A machine's front door, 1,428 mm high, needs an upright at each edge, and one piece should serve both. Measured from its foot, 40 mm square cross rails butt against its inner side with centre lines at 20 and 1,408 mm, each held by an M8 screw in the rail's end that is turned with a 5 mm key, and a 4 mm pane between them reaches 11 mm into the upright. On the hinge side, four hinges at 24, 400, 1,007 and 1,404 mm are screwed to the front face in pairs of M8, 24 mm apart, and carry a door of about 52 kg whose centre is 431 mm from the hinge line, while lamps and camera rails are clamped to the same face at heights set during fitting; 60 are needed a year.

Most of what this upright carries is fixed to its front face at heights that are settled only at assembly. A slotted 40 mm profile in 6063-T6 takes all of it with slot nuts, and its inner groove, 12.2 mm deep, takes the pane.

The door's weight pulls the top hinge with about 510 N × 431/1,380 = 159 N, which two M8 screws in the slot share.

The bar is sawn to 1,428 mm. The heads of the rail screws lie in the inner groove, so two 7 mm holes, at 20 and 1,408 mm, run right through the bar and let the 5 mm key reach them. The ends need no threads, because the rails butt against the side. With holes placed evenly from both ends, the same piece fits left and right.

The part in CadQuery (millimetres):

```python
"""Door stile."""

import cadquery as cq

P = 40  # cage, door and camera rails
SLOT_W, LIP, SLOT_DEEP, SLOT_ROOM = 8.2, 4.5, 12.2, 20.4  # opening, lip, depth and width of the groove for slot 8 nuts
RIB, SKIN, EDGE_R = 2.2, 1.8, 3  # half the diagonal rib (measured along a side), outer wall, corner radius
CORE_D = 6.8  # core bore, tapping size of M8
KEY_HOLE = 7  # the key reaches a core screw through this hole
DOOR_Z = (124, 1552)
LENGTH = DOOR_Z[1] - DOOR_Z[0]

# Four grooves, four corner hollows and a core bore
half, floor = P / 2, P / 2 - SLOT_DEEP
side = [
    (floor - RIB, floor),
    (SLOT_ROOM / 2, SLOT_ROOM / 2 + RIB),
    (SLOT_ROOM / 2, half - LIP),
    (SLOT_W / 2, half - LIP),
    (SLOT_W / 2, half + 1),
]
groove = (
    cq.Workplane("XY")
    .polyline(side + [(-x, y) for x, y in reversed(side)])
    .close()
    .extrude(LENGTH)
)
hollow = half - SLOT_ROOM / 2 - 2 * SKIN
pitch = P - 2 * SKIN - hollow
hollows = cq.Workplane("XY").rarray(pitch, pitch, 2, 2).rect(hollow, hollow).extrude(LENGTH)
core = cq.Workplane("XY").circle(CORE_D / 2).extrude(LENGTH)

piece = (
    cq.Workplane("XY")
    .box(P, P, LENGTH, centered=(True, True, False))
    .edges("|Z")
    .fillet(EDGE_R)
)
for turn in (0, 90, 180, 270):
    piece = piece.cut(groove.rotate((0, 0, 0), (0, 0, 1), turn))
piece = piece.cut(hollows).cut(core)

key_holes = (
    cq.Workplane("YZ")
    .pushPoints([(0, P / 2), (0, LENGTH - P / 2)])
    .circle(KEY_HOLE / 2)
    .extrude(P, both=True)
)

result = piece.cut(key_holes)
```
